Under the tail of a robotic mower a radio module sits in a bay that opens downward. A screwed hatch closes it, and this part keeps rain and hose water out. It also carries the module, 54 x 70 mm and 70 g, which lies loose on it and mustn't rattle.

Measured from the middle of the bay's mouth:
- The mouth is 56 mm long and 72 mm wide. A flat face surrounds it, 9 mm broad at the two ends and 13 mm along the two sides.
- The hatch is a tray, 75 x 99 mm inside. Its floor stops 2 mm from that face, held by four round spacers, 7 mm across, at (±27, ±42.5).
- Ribs on the bay's ceiling stop the module when its underside is 0.4 mm above the flat face.

The hatch is rarely opened, but must seal again afterwards. 30,000 are needed a year.

Sealing and cushioning can be one piece of foam, die-cut from 3 mm sheet. The spacers stop the hatch at 2 mm, so the foam is always pressed by a third, however hard the screws are driven.

Its outline, 73.6 x 97.6 mm, nearly fills the tray, which centres it. The four corners are notched to clear the spacers by about 0.6 mm; foam caught under one would hold the hatch open.

The window is 48 x 64 mm, smaller than the bay's mouth by 4 mm on every side. The module's edges rest on about 3 mm of this margin. The foam isn't clamped there, so it stands higher and pushes the module gently up.

The price of the notches is a narrow seal beside the spacers: 2.4 mm between the mouth and the notch. That is where a leak test should look first.

The part in OpenSCAD (millimetres):

```openscad
// Radio gasket, not yet pressed. The middle of the bay's mouth is at x = -314, y = 0; z = 0 is the hatch's floor, 2 mm below the mouth.

$fn = 96;

RADIO_BAY = [-342, -286, 36];  // x0, x1, half width
LAND = 9;
END_LAND = 13;
GASKET = 2;
eps = 0.01;


module rectangle(x0, x1, y0, y1, radius = 0) {
    offset(r = radius) offset(delta = -radius)
        translate([x0, y0]) square([x1 - x0, y1 - y0]);
}

// Fills the hatch's tray, and is notched for its screws.
module gasket_plan(bay) {
    edge = 0.2;
    side = bay[2] + 2.4;
    end = bay[2] + END_LAND - edge;

    offset(r = 1.5) offset(delta = -1.5)    // outer corners
        offset(r = -3) offset(delta = 3) {  // notch corners
            rectangle(bay[0] - LAND + edge, bay[1] + LAND - edge, -side, side);
            rectangle(bay[0] + 5.2, bay[1] - 5.2, -end, end);
        }
}

// Leaves a margin on which the bay's load rests.
module gasket_window(bay) {
    rectangle(bay[0] + 4, bay[1] - 4, 4 - bay[2], bay[2] - 4, 4);
}


bay = RADIO_BAY;

difference() {
    linear_extrude(GASKET + 1) gasket_plan(bay);
    translate([0, 0, -eps])
        linear_extrude(GASKET + 1 + 2 * eps) gasket_window(bay);
}
```
